A condenser in a steriliser needs a part that holds its fin block and its fan and makes the air pass through the fins; 2,000 a year. Four horizontal 6 mm copper tubes, at up to 138 °C, run sideways through the fins in one upright plane, 35, 65, 95 and 125 mm above the floor, and are to be soldered to this part; on the right their bends begin 71 mm from the centre. The fin block is 122 wide, 120 high and 24 mm deep, centred on the tubes. The fan, 120 mm square and 25 mm thick, stands in front at the same height, on 4.2 mm tapping screws 105 mm apart. Two such screws come up through the floor, 36 mm in front of the tube plane and 40 mm either side of the centre, and the back panel is 18 mm behind that plane.

The tubes are soldered to the shroud, so it should be sheet that takes tin solder and doesn't rust in damp air: galvanised steel, 1.5 mm, laser-cut and bent.

It is a channel 136 mm wide. Its front wall has a 114 mm opening for the fan and stands 6 mm off the fins, so that air can spread over the whole block. Two cheeks run back past the fins and end 14 mm behind the tube plane, 4 mm short of the back panel. Their 6.2 mm holes carry the tubes, and the tubes carry the fins, so the block needs no brackets.

A foot bent forward under the fan takes the floor screws. It is 120 mm wide, 8 mm narrower than the channel on each side, and the cheeks start 10 mm up, which keeps its bend clear of theirs. All screws cut their thread in 3.2 mm holes, so no nuts are needed.

CAD program (OpenSCAD, mm):

```openscad
// Fan shroud.

$fn = 96;

BASE_T = 1.5;
PILOT = 3.2;  // for the 4.2 tapping screws
PIPE_D = 6;
COOLER_W = 136;
COOLER_Z = 80;
COOLER_Y = [-19.5, 14];
TUBE_PITCH = 30;
COOLER_SCREWS = [for (x = [-40, 40]) [x, -36]];
FAN_HOLES = [for (x = [-52.5, 52.5], y = [-52.5, 52.5]) [x, y]];

// Rotations that turn the z axis to each axis
X = [0, 90, 0];
Y = [-90, 0, 0];
Z = [0, 0, 0];

TUBES_Z = [for (k = [0:3]) (k - 1.5) * TUBE_PITCH];

w = COOLER_W / 2;
front = COOLER_Y[0];
back = COOLER_Y[1];
top = COOLER_Z + 65;

bend_in = BASE_T;
bend_out = bend_in + BASE_T;
eps = 0.01;

// Points of a quarter bend, from angle a to angle b.
function arc(centre, r, a, b, n = 24) =
    [for (i = [0:n]) let (t = a + (b - a) * i / n) centre + r * [cos(t), sin(t)]];

// The front wall and its two sides, seen from above.
module wall_section() {
    left = [-w + bend_out, front + bend_out];
    right = [w - bend_out, front + bend_out];
    polygon(concat(
        [[-w, back]],
        arc(left, bend_out, 180, 270),
        arc(right, bend_out, 270, 360),
        [[w, back], [w - BASE_T, back]],
        arc(right, bend_in, 360, 270),
        arc(left, bend_in, 270, 180),
        [[-w + BASE_T, back]]
    ));
}

// The foot, seen from the side; it runs up into the front wall.
module foot_section() {
    bend = [front + BASE_T - bend_out, bend_out];
    polygon(concat(
        [[front - 26, 0]],
        arc(bend, bend_out, 270, 360),
        [[front + BASE_T, 10 + eps], [front, 10 + eps]],
        arc(bend, bend_in, 360, 270),
        [[front - 26, BASE_T]]
    ));
}

module holes(d, depth, way, places) {
    for (p = places)
        translate(p) rotate(way) translate([0, 0, -eps])
            cylinder(d = d, h = depth + 2 * eps);
}

difference() {
    union() {
        translate([0, 0, 10])
            linear_extrude(height = top - 10) wall_section();
        translate([8 - w, 0, 0]) rotate([90, 0, 90])
            linear_extrude(height = 2 * (w - 8)) foot_section();
    }
    holes(114, BASE_T, Y, [[0, front, COOLER_Z]], $fn = 192);
    holes(PILOT, BASE_T, Y, [for (p = FAN_HOLES) [p[0], front, COOLER_Z + p[1]]]);
    holes(PIPE_D + 0.2, COOLER_W, X, [for (z = TUBES_Z) [-w, 0, COOLER_Z + z]]);
    holes(PILOT, BASE_T, Z, [for (p = COOLER_SCREWS) [p[0], p[1], 0]]);
}
```
